- Drives a gripper's wedge both ways by air, up to 7 bar; the greatest pull on the rod is 1,608 N.
- Cylinder: 55 mm bore, hard and greased, with 16 mm between its end faces. The stroke must be 8 mm, and the piston itself is the stop at both ends.
- Air must act on almost the whole face from either stop.
- Rod: 9.94 mm diameter, its end 2.5 mm behind the piston's front face, with an M5 thread on the axis. An M5 x 12 cap screw comes from the rear, where the end cover has a 12 mm pocket for its head.
- No air may leak past the rim or along the screw. Standard O-rings: 50 x 2.5 and 5.5 x 1.
- 600 a year.

Sixteen millimetres less the stroke leaves a piston 8 mm thick. It is turned in 7075-T6 and anodised. The rim is 54.9 mm across, with a groove to 50.9 mm: the 2.5 mm ring is squeezed into 2.05 mm, which is 18%.

Only a 22 mm hub touches the end faces. The rest stands back 1 mm behind and 0.5 mm in front, so air gets in at once from either stop.

The rod centres in a 10 mm seat, 2.5 deep. That leaves 5.5 mm under the screw head and 6.5 mm of screw in the rod. At 4 N m the screw holds about 4 / (0.2 × 0.005) = 4,000 N, well above the 1,608 N pull. A recess 0.78 mm deep in the seat's floor squeezes the small ring 22% and seals the screw hole.

The part in FreeCAD (millimetres):

```python
"""Piston."""

import FreeCAD as App
import Part
from FreeCAD import Vector

STROKE = 8
EDGE = 0.4
LEAD_IN = 0.3
CLEARANCE = {2.5: 2.9, 3: 3.4, 4: 4.5, 5: 5.5, 6: 6.6}
BORE_D, BORE_DEPTH = 55, 20
ROD_HOLE_D = 10
SPIGOT_H = 4
PISTON_D, PISTON_T = BORE_D - 0.1, BORE_DEPTH - SPIGOT_H - STROKE
PISTON_HUB_D, REAR_RELIEF, FRONT_RELIEF = 22, 1, 0.5  # the hub is the stop, and air gets behind the rest
PISTON_GROOVE_D = 50.9
PISTON_GROOVE_W = 3.15
PISTON_GROOVE_Z = (REAR_RELIEF + PISTON_T - FRONT_RELIEF) / 2
ROD_SEAT_DEPTH = 2.5
CENTRE_RING, CENTRE_RING_DEPTH = (5.5, 1), 0.78  # squeezed 22%
CENTRE_RING_SEAT_D = CENTRE_RING[0] + 2 * CENTRE_RING[1]
PISTON_SCREW = 5


def revolved(*corners):
    """A solid of revolution about z, from the corners (radius, z) of its half section."""
    points = [Vector(r, 0, z) for r, z in corners]
    section = Part.Face(Part.makePolygon(points + points[:1]))
    return section.revolve(Vector(0, 0, 0), Vector(0, 0, 1), 360)


rim, hub, seat, front = PISTON_D / 2, PISTON_HUB_D / 2, ROD_HOLE_D / 2, PISTON_T - FRONT_RELIEF
floor = PISTON_T - ROD_SEAT_DEPTH
piston = revolved(
    (0, 0), (hub, 0), (hub + REAR_RELIEF, REAR_RELIEF), (rim - EDGE, REAR_RELIEF), (rim, REAR_RELIEF + EDGE),
    (rim, front - EDGE), (rim - EDGE, front), (hub + FRONT_RELIEF, front), (hub, PISTON_T),
    (seat + LEAD_IN, PISTON_T), (seat, PISTON_T - LEAD_IN), (seat, floor), (0, floor))

groove_r = PISTON_GROOVE_D / 2
groove_bottom, groove_top = PISTON_GROOVE_Z - PISTON_GROOVE_W / 2, PISTON_GROOVE_Z + PISTON_GROOVE_W / 2
piston = piston.cut(revolved(
    (groove_r, groove_bottom), (groove_r + rim, groove_bottom), (groove_r + rim, groove_top), (groove_r, groove_top)))

piston = piston.cut(Part.makeCylinder(CLEARANCE[PISTON_SCREW] / 2, PISTON_T + 2, Vector(0, 0, -1)))
piston = piston.cut(Part.makeCylinder(
    CENTRE_RING_SEAT_D / 2, CENTRE_RING_DEPTH + ROD_SEAT_DEPTH, Vector(0, 0, floor - CENTRE_RING_DEPTH)))

result = piston
Part.show(result)
```
